An encoder board, 40.6 mm across and 1.6 thick, must stand 9.8 mm above a steel plate on the rear of a servo motor, facing a magnet hub of 15 mm that spins in the middle. Angles count from a 2.6 mm round notch in the board's rim: three M2.5 screws pass through 2.7 mm holes in the board at 30°, 150° and 285° on a radius of 17.5 mm into the metal below, heads 4.5 mm wide and 2.5 high stand on the plate at 90°, 210° and 330° on the same radius, and four 1 mm wires cross the rim at 90°. The support locates in a 44.3 mm bore round the plate, works at about 80 °C, and must return the board to the same angle after service; 20,000 a year.

The part sets the board's height, so it needs a stable plastic: PBT-GF30, moulded in one piece.

A ring, 44 mm outside and about 1.5 mm thick, fits the bore with 0.15 mm a side at its foot. It surrounds the board and leaves the middle open for the hub. Three posts, 9.8 mm high, grow out of the wall and carry the board directly at its screws, so tightening them does not bend it. The screws run through 2.7 mm holes in the posts.

The screw angles are uneven, so the carrier goes on only one way. A key in the wall, 2.4 mm wide at its foot and 2.2 mm at the board, enters the board's notch with 0.2 mm a side and guides it on. The screws hold the angle closer: their 0.1 mm of play a side in the board's holes, at 17.5 mm, lets it turn 0.33° either way. So the board does not return to quite the same angle: two fittings can differ by 0.65°, and the encoder's zero must be set again after service.

The inner wall clears the plate's screw heads. A gateway 9 mm wide and 4.5 mm deep, cut from the top, passes the wires. Behind the key, a flat 0.4 mm deep sinks the gate's scar below the locating diameter.

The model, in CadQuery:

```python
"""Board carrier."""

import math
import cadquery as cq

CORE_DRAFT = 3
GATE_FLAT = 0.4  # sinks the gate's scar on a ring that sits in a bore
FLANGE_T = 8
HOUSING_Y, HOUSING_L = FLANGE_T, 45
SHIELD_Y, SHIELD_T = HOUSING_Y + HOUSING_L, 4
ENCODER_CIRCLE = 35
CARRIER_TURNS = (30, 150, 285)
PLATE_T = 1.2
COVER_Y = SHIELD_Y + SHIELD_T
CARRIER_Y = COVER_Y + PLATE_T
CARRIER_OD, CARRIER_ID, POST_D, CARRIER_KEY_D = 44, 41, 6, 2.4
SENSOR_BOARD_Y = 68
SENSOR_BOARD_HOLE = 2.7
BOARD_T = 1.6
POST_H = SENSOR_BOARD_Y - CARRIER_Y
GATEWAY_W = 9
GATEWAY_DEEP = 4.5
COVER_BORE_DRAFT = 0.6


def tan(degrees):
    return math.tan(math.radians(degrees))


def turned(point, degrees):
    c, s = math.cos(math.radians(degrees)), math.sin(math.radians(degrees))
    return point[0] * c - point[1] * s, point[0] * s + point[1] * c


CARRIER_SCREWS = [turned((ENCODER_CIRCLE / 2, 0), degrees) for degrees in CARRIER_TURNS]

high = POST_H + BOARD_T
lean = high * tan(COVER_BORE_DRAFT)
carrier = (
    cq.Workplane("XZ")
    .polyline([(CARRIER_ID / 2 - lean, 0), (CARRIER_OD / 2, 0), (CARRIER_OD / 2 - lean, high), (CARRIER_ID / 2, high)])
    .close()
    .revolve(360, (0, 0), (0, 1))
)

# posts under the board
for degrees in CARRIER_TURNS:
    post = (
        cq.Workplane("XY")
        .center(*turned((ENCODER_CIRCLE / 2 + 0.5, 0), degrees))
        .slot2D(1 + POST_D, POST_D, degrees)
        .extrude(POST_H, taper=COVER_BORE_DRAFT)
    )
    carrier = carrier.union(post)

# key that guides the board on; the screws hold its angle closer
key = (
    cq.Workplane("XY")
    .center(CARRIER_ID / 2, 0)
    .circle(CARRIER_KEY_D / 2)
    .extrude(high, taper=COVER_BORE_DRAFT)
)
carrier = carrier.union(key)

# flat for the gate, behind the key
flat = (
    cq.Workplane("XY")
    .center(CARRIER_OD / 2, 0)
    .rect(2 * GATE_FLAT, CARRIER_OD)
    .extrude(high, taper=-COVER_BORE_DRAFT)
)
carrier = carrier.cut(flat)

gateway = (
    cq.Workplane("XY", origin=(0, CARRIER_OD / 2, high - GATEWAY_DEEP))
    .rect(GATEWAY_W, GATEWAY_W)
    .extrude(GATEWAY_DEEP, taper=-CORE_DRAFT)
)
carrier = carrier.cut(gateway)

screws = (
    cq.Workplane("XY")
    .pushPoints(CARRIER_SCREWS)
    .circle(SENSOR_BOARD_HOLE / 2)
    .extrude(POST_H, taper=-COVER_BORE_DRAFT)
)
carrier = carrier.cut(screws)

result = carrier
```
